A bale trailer's gripping arms hinge on M12 bolts along the tops of two cradle rails. Each bolt passes through a pair of lugs with a 10 mm lever plate between them. Design the lug; one shape should serve all eight places.

From the bolt's axis: the rail's flat top is 30 mm below, and its outer side 6 mm inboard. The rail is a folded steel channel, 80 wide, with an 8 mm outside radius at that corner. It is slotted between the lugs, whose inner faces are 12 mm apart.

Under a full bale, with a factor of 1.5, the lever plate pulls its bolt upward with 3.2 kN, half of it on each lug. The cradle is galvanised after welding and stays outdoors. That makes 1,200 lugs a year.

The bolt sits outboard of the rail, so a lug on the rail's top alone would overhang its weld. This one wraps the corner: its foot runs 70 mm along the top and 32 mm down the outer side. The inside corner has a 7 mm radius, which follows the rail's 8 mm bend within half a millimetre.

Laser-cut 6 mm S235 is enough. About 20 mm from bolt centre to either outer edge leaves nearly 14 mm beyond the hole, and the 1.6 kN pull shears it at only about 10 MPa. The two outer edges run straight from the eye to the ends of the foot.

The 12.5 mm hole holds the M12 bolt closely. The plate is flat and symmetrical through its thickness, so one part fits either side of a lever and either rail. It is tumbled, welded on and galvanised with the cradle.

CAD program (CadQuery, mm):

```python
"""Arm lug."""

import cadquery as cq

PLATE = 6
M12_PIVOT = 12.5
RAIL_Y = 357
HINGE_Z = 403
RAIL_W = 80
RAIL_TOP = 67
ARM_Y = 403
ARM_Z = 500
RAIL_FACE, RAIL_BACK = RAIL_Y + RAIL_W / 2 - ARM_Y, HINGE_Z + RAIL_TOP - ARM_Z  # the rail's outer top corner

lug = (
    cq.Workplane("XY")
    .workplane(offset=-PLATE / 2)
    .polyline([(-76, RAIL_BACK), (RAIL_FACE, RAIL_BACK), (RAIL_FACE, -62), (-2, -62), (40, 50), (-76, RAIL_BACK + 4)])
    .close()
    .extrude(PLATE)
)
lug = lug.edges("|Z").edges(cq.selectors.NearestToPointSelector((RAIL_FACE, RAIL_BACK, 0))).fillet(7)
lug = lug.edges("|Z").edges(cq.selectors.NearestToPointSelector((40, 50, 0))).fillet(20)
lug = lug.faces(">Z").workplane(origin=(0, 0, 0)).hole(M12_PIVOT)

result = lug
```
